The head of a glazing robot swings from 15° right to 90° left about an upright pin on the boom's tip. This part is the head's bearing on that pin.

Heights are from its middle.
- Pin: 35 mm, held in two lugs whose inner faces are 103 mm above and below.
- Bushes: one flanged bush at each end, 35 × 39 × 26, with a flange 2 mm thick and 47 mm across. Leave 0.5 mm to each lug.
- Two 12 mm neck plates are welded round it, between 63 and 75 mm above and below.
- Two 12 mm levers are welded to its side, between 17 and 29 mm above and below. They bring in a cylinder's force, up to 96 kN.
- A full pane and its frame hang out to the front and tip it with about 8.4 kN·m.
- The carriage behind lies 59 mm from the pin's axis. Its two trunnion plates, between 43.5 and 55.5 mm above and below, come within 43 mm of the axis.

One per machine, 120 a year; no greasing.

Tipping is resisted by the distance between the bushes, so the hub takes all the height there is: 206 mm between the lugs, less two flanges and the play, makes 201 mm. The bushes' middles are then about 177 mm apart, and 8.4 / 0.177 = 47 kN falls on each. With the head straight, the cylinder pushes along the same line, and half of its force adds 48 kN, for about 95 kN in all. Over 35 × 24 mm it is 113 MPa, which a slow PTFE-lined bush stands: it bears up to about 140.

The hub is turned from thick-walled S355 tube, 70 mm outside. That leaves 15.5 mm of wall round the 39 mm bore for the plates' and levers' welds, and 24 mm to the carriage, or 8 mm to its trunnion plates.

The welds of four plates would distort a finished bore, so it is bored afterwards, from both ends. A 2 mm chamfer at each mouth leads the bushes in.

CAD program (CadQuery, mm):

```python
"""Neck hub."""

import cadquery as cq

END_PLAY = 0.5  # a pin is this much longer than its grip, and a hub is this far from each lug
PIVOT_PIN, TILT_PIN, BIG_PIN, STUB_PIN, LINK_PIN = 50, 40, 35, 30, 22
BUSH = {PIVOT_PIN: (55, 40, 65), TILT_PIN: (44, 26, 53), BIG_PIN: (39, 26, 47), STUB_PIN: (34, 20, 0), LINK_PIN: (25, 12, 0)}  # outside, length in all, flange; lined with PTFE, they need no grease
BUSH_WALL = {d: (outside - d) / 2 for d, (outside, _, _) in BUSH.items()}  # a flange is as thick as the wall
TURN_LUG_Z = (82, 288)
NECK_HUB = 70
NECK_HUB_Z = (TURN_LUG_Z[1] - TURN_LUG_Z[0]) / 2 - BUSH_WALL[BIG_PIN] - END_PLAY


bore, half = BUSH[BIG_PIN][0] / 2, NECK_HUB_Z
hub = (
    cq.Workplane("XY")
    .circle(NECK_HUB / 2)
    .circle(bore)
    .extrude(half, both=True)
    .faces("|Z").edges(cq.selectors.RadiusNthSelector(0)).chamfer(2)
    .faces("|Z").edges(cq.selectors.RadiusNthSelector(-1)).chamfer(1)
)

result = hub
```
